Needed: the piece that joins a toy quadcopter's rotor shaft to its removable propeller. Heights are from the top face of the upper shaft bush.

- Shaft: steel, ending at 12.4 mm. From 1.0 mm up it is knurled, 1.88 mm mean diameter with crests 0.04 mm higher a side; below that, 1.96 mm.
- With the shaft's end seated, the piece's foot must just meet the bush, a bronze ring of 4 mm outside and 2 mm bore. That sets the rotor's end play.
- The pod's roof, at 2 to 3 mm, has a 5.2 mm hole.
- Propeller: its bore runs from 5.5 to 19 mm and narrows upward by 0.7 degrees a side to 3.98 mm over its ribs. It has two flats, 3.3 mm apart, in the top 4.4 mm. A 1.7 mm thread-forming screw comes down 4.8 mm below the 19 mm level.
- The screw must carry no torque.
- 8 mN m, 6,300 rpm; 400,000 a year.

The foot rubs on a bronze bush whenever the rotor drops, and the upper end must take a thread-forming screw. Acetal does both, and moulds accurately at this size.

The sleeve is 19 mm long. Its outside has the propeller's taper, from 4 mm at the top to 4.3 mm at 5.5 mm, so the propeller slides on easily and tightens only at the end. Below that it runs straight, with more than 0.4 mm a side in the roof's hole.

Two flats, 3.2 mm apart and 4.5 mm high, drive the propeller and leave the screw only to hold it down.

The lower bore is 1.86 mm, so the knurl bites, and it ends blind at 12.4 mm: the sleeve stops on the shaft's end, and the end play needs no adjusting. Its mouth is 2 mm wide, to clear the plain part of the shaft. The screw's 1.35 mm pilot comes from above and stops 0.9 mm short of the shaft. A core pin from each end forms the two bores.

The model, in CadQuery:

```python
"""Shaft sleeve. Z points up, and the top face of the upper shaft bush is at Z = 10."""

import math
import cadquery as cq

WALL = 0.9
FINE_DRAFT = 0.7  # degrees, on ribs and seats
LEAD_IN = 0.3
PILOT_D = 1.35
SPUR_Z = -11.6
SHAFT_L = 34
JOURNAL_TO = 22.4
SLEEVE_SEAT_D = 1.88
SEAT_GRIP = 0.02
BUSH_BORE = 2
TOWER_TOP = 10
SLEEVE_D = 4
SLEEVE_TOP = 29
SLEEVE_FLATS = 3.2
SLEEVE_FLATS_H = 4.5
STEM_Z = 15.5


def slope(degrees):
    return math.tan(math.radians(degrees))


def bore(d, z0, z1, lead=LEAD_IN):
    """The room of a hole with its chamfered mouth at z0 and its end, d across, at z1."""
    way = math.copysign(1, z1 - z0)
    return turned([(0, z0), (d / 2 + lead, z0), (d / 2, z0 + way * lead), (d / 2, z1), (0, z1)])


def turned(profile):
    """The outline (radius, z) revolved about Z."""
    return cq.Workplane("XZ").polyline(profile).close().revolve(360, (0, 0, 0), (0, 1, 0))


def sleeve_bores():
    """The lower bore bottoms on the shaft's end, which sets the rotor's end play; its mouth is wider, to clear the journal."""
    seat = bore(SLEEVE_SEAT_D - SEAT_GRIP, TOWER_TOP, SPUR_Z + SHAFT_L).union(
        bore(BUSH_BORE, TOWER_TOP, SPUR_Z + JOURNAL_TO + 0.5, lead=0.2)
    )
    return seat, bore(PILOT_D, SLEEVE_TOP, SPUR_Z + SHAFT_L + WALL, lead=0.2)


def drive_flats():
    """What the two flats take from the top of the sleeve. They key the propeller, so that its screw carries no torque."""
    y = (SLEEVE_FLATS / 2 + 3) / 2
    return (
        cq.Workplane("XY", origin=(0, 0, SLEEVE_TOP - SLEEVE_FLATS_H))
        .pushPoints([(0, y), (0, -y)])
        .rect(6, 3 - SLEEVE_FLATS / 2)
        .extrude(SLEEVE_FLATS_H)
    )


stem_r = SLEEVE_D / 2 + (SLEEVE_TOP - STEM_Z) * slope(FINE_DRAFT)
seat, pilot = sleeve_bores()

sleeve = (
    turned([(0, TOWER_TOP), (stem_r, TOWER_TOP), (stem_r, STEM_Z), (SLEEVE_D / 2, SLEEVE_TOP), (0, SLEEVE_TOP)])
    .cut(drive_flats())
    .faces(">Z")
    .edges()
    .chamfer(0.2)
    .cut(seat)
    .cut(pilot)
)

result = sleeve
```
